Riser cages in a server are locked by quarter-turn studs. A folding handle on each stud is raised, turned by finger and thumb, and laid flat again under the cover.

- The stud ends in an eye 3 mm thick with a 1.5 mm cross hole. A slotted spring pin, 1.5 x 8 mm and wider when free, is pressed through it and carries the handle.
- The eye's round part reaches 2.1 mm from the pin's axis. Its two stop ledges, for flat and upright, lie 1.75 mm from the axis and reach 3.8 mm out.
- Turning effort: up to 0.3 N m.
- Laid flat, the handle has a notch 21 mm wide and 32 mm long from the axis; the cover is 5.4 mm above the axis.
- It should stay where it is put, be visible as a touch point, and be V-0.
- Three per server, 30,000 a year.

Lying flat under the cover calls for a thin paddle. It is 3.5 mm thick, so its faces lie 1.75 mm from the pin's axis and meet the ledges squarely in both positions. The head is 18 mm wide for finger and thumb, and ends 22 mm from the axis.

A fork straddles the eye with a 3.4 mm gap, 0.2 mm free on each side. The gap ends 2.8 mm behind the pin's axis: the eye's round part turns freely in it, while the ledges still catch 1 mm of the web behind. The 1.55 mm holes grip the sprung pin lightly, and that friction keeps the handle in place.

The prongs are 2.5 mm wide and their centres 5.9 mm apart, so 0.3 N m loads each with 51 N. At the root that gives 51 x 2.8 / (2.5 x 3.5² / 6) = 28 MPa, about half of what PC-ABS bears. It is moulded in blue V-0 grade, parted at mid-thickness, with two side cores for the pin.

The part in CadQuery (millimetres):

```python
"""Lock handle."""

import cadquery as cq

handle = (
    cq.Workplane("XY")
    .polyline([(1.7, -2), (4.2, -2), (4.2, 10), (9, 10), (9, 22), (-9, 22), (-9, 10), (-4.2, 10), (-4.2, -2),
               (-1.7, -2), (-1.7, 2.8), (1.7, 2.8)])
    .close()
    .extrude(1.75, both=True)
)

# Fork tips and slot, neck, then the lower and upper corners of the grip
handle = handle.edges("|Z").edges(cq.selectors.BoxSelector((-5, -3, -1), (5, 3, 1))).fillet(0.5)
handle = handle.edges("|Z").edges(cq.selectors.BoxSelector((-5, 9, -1), (5, 11, 1))).fillet(1)
handle = handle.edges("|Z").edges("<X or >X").edges("<Y").fillet(2)
handle = handle.edges("|Z").edges(">Y").fillet(4)

# Pin hole through both fork arms
handle = handle.cut(cq.Workplane("YZ").circle(1.55 / 2).extrude(9 / 2, both=True))

result = handle
```
